Between a robot's chest and its left arm, a bare steel hub would show. A red trim hides it: a short drum on a teardrop-shaped base that tapers down the flank. This part is its front half.

Datum: the hub's axis, which runs sideways (x from the robot's middle, front −y).

- Hub: 48 mm across.
- The arm's flat inner face is at x = 234.3.
- The chest's outer skin has a half width of 223 mm at 32 above the axis, 215 at 35 below, 196 at 93 below and 166 at 158 below. It curves away to the front.
- The chest and its back cover part at y = 0. Each must come off with its own half of the trim.
- No load except a wiping hand.
- 200 a year; the right side is its mirror image.

The base must follow a double-curved chest and the drum is hollow, yet only 200 of this hand are needed. Printing in PA12 powder makes that shape without a mould. The piece is then smoothed and painted red.

The teardrop is a 2 mm skin offset from the chest by a 0.15 mm glue line. Its head is 80 mm across round the hub's axis and its tip 16 mm.

The drum is 64 mm across at its outer end, with a 2 mm wall and a 4 mm rounded edge. It stops 1 mm short of the arm, so the two don't rub. Its end has a 50 mm opening, 1 mm clear of the hub all round.

The half ends 0.25 mm before the parting plane. With only half a ring round the hub, it leaves forwards with the chest it is bonded to.

The model, in build123d:

```python
"""Left shoulder trim, front half. Here z is the height above the floor; the hub's axis lies at z = 1083. Only in ARM's rows does z run down the arm from that axis, and there the front is the arm's inner side."""

import math
from bisect import bisect
from functools import cache
from itertools import accumulate
from typing import NamedTuple
from build123d import *

class Form(NamedTuple):
    """A sculpted body. Rows: z, half width, depth to the front, depth to the back, fullness in front and behind (2 is an ellipse), local swell of the flank (0 throughout here)."""

    rows: tuple
    step: float  # between the sections of its loft
    points: int  # round half a section
    limb: bool = False  # closed at both ends and bent at the elbow


RIGHT, LEFT = FRONT, BACK = SIDES = (-1, 1)
DOWN = (Align.CENTER, Align.CENTER, Align.MAX)
LIGHT_WALL = 2.5
OVERLAY = 2
DRAFT = 3
SEAM, GLUED_SEAM = 0.25, 0.09  # each half stops so far short of its parting plane
BOND = 0.15  # glue line
ARCH_LENGTH = 150  # half length of a flank's swell; no form here has one
TORSO = Form((
    (760, 116, 100, 95, 2.8, 2.6, 0),
    (812, 127, 105, 99, 2.8, 2.6, 0),
    (860, 141, 111, 103, 2.8, 2.7, 0),
    (925, 166, 127, 108, 2.8, 2.8, 0),
    (990, 196, 149, 114, 2.8, 3, 0),
    (1048, 215, 151, 117, 2.8, 3, 0),
    (1115, 223, 135, 116, 2.8, 3, 0),
    (1170, 219, 108, 104, 2.8, 3, 0),
    (1205, 205, 82, 84, 2.7, 2.8, 0),
    (1224, 174, 61, 63, 2.5, 2.5, 0),
    (1235, 122, 40, 42, 2.3, 2.3, 0),
    (1241, 50, 17, 18, 2.2, 2.2, 0)), step=23, points=20)
SHOULDER_Z, DRUM_D = 1083, 64
FLANK_D, FLANK_TIP = (80, 16), (-2, 970)  # teardrop under the drum, and the y and z of its tip
ARM_X, UPPER_LEAN, FOREARM_FALL = 247, 30, 8
ELBOW_START, ELBOW_R, ELBOW_BEND = 200, 60, 90 - UPPER_LEAN - FOREARM_FALL
CORE = 20
ARM_INSIDE = CORE / 2 + BOND + LIGHT_WALL  # the flat inner side is bonded to the core
ARM = Form((
    (-108, 6, 3, 3, 2.2, 2.2, 0),
    (-107, 12, 6, 7, 2.3, 2.2, 0),
    (-101, 23, 10, 14, 2.6, 2.2, 0),
    (-85, 37, 12.4, 24, 3, 2.2, 0),
    (-50, 53, ARM_INSIDE, 38, 3.6, 2.3, 0),
    (0, 60, ARM_INSIDE, 47, 4, 2.4, 0),
    (70, 54, ARM_INSIDE, 46, 4, 2.4, 0),
    (140, 42, ARM_INSIDE, 37, 4, 2.4, 0),
    (195, 34, ARM_INSIDE, 29, 4, 2.5, 0),
    (240, 35, ARM_INSIDE, 28, 4, 2.5, 0),
    (296, 36, ARM_INSIDE, 27, 4, 2.5, 0),
    (376, 31, ARM_INSIDE, 21, 4, 2.6, 0),
    (441, 27, ARM_INSIDE, 17, 4, 3, 0),
    (486, 29, 17, 15, 3, 2.6, 0),
    (520, 27, 18, 14, 2.6, 2.4, 0),
    (537, 20, 13, 11, 2.3, 2.2, 0),
    (543, 12, 7, 6.5, 2.2, 2.2, 0),
    (544, 6, 3, 3, 2.2, 2.2, 0)), step=16, points=12, limb=True)
SHOULDER_HUB = 48


def tan(degrees):
    return math.tan(math.radians(degrees))


@cache
def stations(form):
    """Distance of each row along the form, and the slopes of curves through the rows that never overshoot."""
    rows = form.rows
    steps = [math.hypot(b[0] - a[0], max(abs(v - u) for u, v in zip(a[1:4], b[1:4]))) for a, b in zip(rows, rows[1:])]
    rates = [[(v - u) / h for u, v in zip(a, b)] for a, b, h in zip(rows, rows[1:], steps)]
    slopes = [rates[0], *([2 * p * q / (p + q) if p * q > 0 else 0 for p, q in zip(a, b)] for a, b in zip(rates, rates[1:])), rates[-1]]
    return [0, *accumulate(steps)], slopes


@cache
def row_at(form, s):
    """The row at distance s along the form."""
    marks, slopes = stations(form)
    k = min(max(bisect(marks, s) - 1, 0), len(marks) - 2)
    h = marks[k + 1] - marks[k]
    t = (s - marks[k]) / h
    return [(1 + 2 * t) * (1 - t) ** 2 * a + t * (1 - t) ** 2 * h * p + t * t * (3 - 2 * t) * b + t * t * (t - 1) * h * q
            for a, b, p, q in zip(form.rows[k], form.rows[k + 1], slopes[k], slopes[k + 1])]


def skin_point(form, s, angle, side):
    """The point at distance s along the form and at an angle round its front or back. The flanks lean in from the seam by the draft."""
    z, half, front, back, n_front, n_back, arch = row_at(form, s)
    before, after = row_at(form, max(s - 8, 0)), row_at(form, min(s + 8, stations(form)[0][-1]))
    flare = math.atan2(before[1] - after[1], after[0] - before[0])
    deep, n = (front, n_front) if side == FRONT else (back, n_back)
    across, ahead = math.cos(angle), math.sin(angle)
    r = (abs(across) ** n + abs(ahead) ** n) ** (-1 / n)
    y = deep * r * ahead
    half += arch * math.exp(-(y / ARCH_LENGTH) ** 4) - y * tan(DRAFT) * math.cos(flare)
    return half * r * across, side * y, z - y * tan(DRAFT) * math.sin(flare) * across ** 2


def skin_frame(form, s, angle, side, depth):
    """The point that lies a depth under the skin, and the skin's outward normal."""
    p = skin_point(form, s, angle, side)
    u, v = ([b - a for a, b in zip(p, skin_point(form, *near, side))] for near in ((s, angle + 1e-5), (s + 1e-3, angle)))
    n = [u[i - 2] * v[i - 1] - u[i - 1] * v[i - 2] for i in range(3)]
    n = [side * c / math.hypot(*n) for c in n]
    return [a - depth * c for a, c in zip(p, n)], n


def solve(miss, low, high):
    """The place between low and high where a rising function passes 0."""
    for _ in range(24):
        middle = (low + high) / 2
        low, high = (middle, high) if miss(middle) < 0 else (low, middle)
    return middle


def along_arm(run):
    """Where the section lies that is so far down the limb."""
    turn = min(max(run - ELBOW_START, 0) / ELBOW_R, math.radians(ELBOW_BEND))
    return Pos(-ELBOW_R, 0, ELBOW_START) * Rot(0, -math.degrees(turn), 0) * Pos(ELBOW_R, 0, run - ELBOW_START - turn * ELBOW_R)


def levels(form, span):
    """Distances along the form at which its sections lie: all of it, or between two heights. They crowd at a limb's tips."""
    length = stations(form)[0][-1]
    first, last = (solve(lambda s: row_at(form, s)[0] - z, 0, length) for z in span) if span else (0, length)
    count = max(round((last - first) / form.step), 4)
    return [first + (last - first) * (k / count - form.limb * 0.12 * math.sin(math.tau * k / count)) for k in range(count + 1)]


def contour(form, s, side, depth, edge, z=None):
    """Half a section, from +x to -x. Both ends lie at y = edge; with z it is pressed flat at that height."""
    half = [skin_frame(form, s, math.pi * k / form.points, side, depth)[0] for k in range(form.points // 2 + 1)]
    x, _, height = skin_frame(form, s, 0, BACK, depth)[0]
    half = [(p[0], p[1], p[2] if z is None else z) for p in ((x, edge, height), *half[1:])]
    return Edge.make_spline([*half, *((-x, y, z) for x, y, z in half[-2::-1])], parameters=list(range(form.points + 1)))


def lofted(form, span, depth, outline):
    """A loft through outline(s, z) at each level; its end sections are flat."""
    marks, wires = levels(form, span), []
    for s in marks:
        z = skin_frame(form, s, math.pi / 4, BACK, depth)[0][2]
        wire = Wire(outline(s, z if s in (marks[0], marks[-1]) else None))
        wires.append(wire.moved(along_arm(z) * Pos(0, 0, -z)) if form.limb else wire)
    return Solid.make_loft(wires)


def body(form, depth=0, span=None):
    """The whole form, a depth under its skin (over it, if negative)."""
    return lofted(form, span, depth, lambda s, z: [contour(form, s, side, depth, 0, z) for side in SIDES])


def half_body(form, side, depth=0, span=None, reach=0):
    """The solid front or back of the form. With reach it runs on so far past the parting, which this part doesn't need."""
    def outline(s, z):
        curve = contour(form, s, side, depth, 0 if reach else side * GLUED_SEAM, z)
        feet = [curve @ end + Vector(way * reach * tan(2 * DRAFT), -side * reach, 0) for end, way in ((1, -1), (0, 1))]
        corners = [curve @ 1, *feet[:2 * bool(reach)], curve @ 0]
        edges = [curve, *(Edge.make_line(a, b) for a, b in zip(corners, corners[1:]))]
        return [edge.rotate(Axis((0, 0, z), (1, 0, 0)), -side * math.copysign(DRAFT, z)) for edge in edges] if form.limb and z else edges  # a limb's tips have draft
    return lofted(form, span, depth, outline)


def block(x=(-999, 999), y=(-999, 999), z=(-999, 1999)):
    """A box between pairs of coordinates."""
    return Solid.make_box(*(abs(b - a) for a, b in (x, y, z)), Plane((min(x), min(y), min(z))))


def drill(d, depth):
    """A hole from the present places down."""
    Cylinder(d / 2, depth, align=DOWN, mode=Mode.SUBTRACT)


SHOULDERS = [Plane((0, 0, SHOULDER_Z), x_dir=(0, -tan(UPPER_LEAN), -1), z_dir=(side, 0, 0)).location for side in SIDES]  # z outward, x down the arm
FLANK_SPAN = (FLANK_TIP[1] - 90, SHOULDER_Z + 110)


def flank_outline():
    """The teardrop, in y and z."""
    (y, z), (big, small) = FLANK_TIP, FLANK_D
    way, slant = math.atan2(z - SHOULDER_Z, y), math.acos((big - small) / 2 / math.hypot(y, z - SHOULDER_Z))
    top, tip = Vector(0, SHOULDER_Z), Vector(y, z)
    on = lambda centre, d, angle: centre + Vector(math.cos(angle), math.sin(angle)) * (d / 2)
    with BuildSketch(mode=Mode.PRIVATE) as outline:
        with BuildLine():
            head = ThreePointArc(*(on(top, big, way + a) for a in (slant, math.pi, -slant)))
            tail = ThreePointArc(*(on(tip, small, way + a) for a in (-slant, 0, slant)))
            Line(head @ 1, tail @ 0)
            Line(tail @ 1, head @ 0)
        make_face()
    return outline.face()


def drum(inset):
    """The red barrel between torso and left arm."""
    top = ARM_X - ARM.rows[5][2] - 1 - inset
    with BuildPart() as barrel:
        with Locations(SHOULDERS[1] * Pos(0, 0, top)):
            Cone(DRUM_D / 2 - inset + 30 * tan(DRAFT), DRUM_D / 2 - inset, 30, align=DOWN)
        fillet(barrel.edges().filter_by(GeomType.CIRCLE).sort_by(Axis.X)[-1], 2 * OVERLAY - inset)
    return barrel.part


@cache
def left_trim(side):
    """Half of the drum on its teardrop. It is parted at the torso's seam, and comes off the hub with the shell that it is bonded to."""
    with BuildPart() as trim:
        with BuildSketch(Plane.YZ):
            add(flank_outline())
        extrude(amount=ARM_X)
        add(body(TORSO, -BOND - OVERLAY, FLANK_SPAN), mode=Mode.INTERSECT)
        add(drum(0))
        add(block(y=(side * SEAM, side * 999)), mode=Mode.INTERSECT)
        add(half_body(TORSO, side, -BOND, FLANK_SPAN), mode=Mode.SUBTRACT)
        add(drum(OVERLAY), mode=Mode.SUBTRACT)
        with Locations(SHOULDERS[1] * Pos(0, 0, ARM_X)):
            drill(SHOULDER_HUB + 2, 20)
    return trim.part


result = left_trim(FRONT)
```
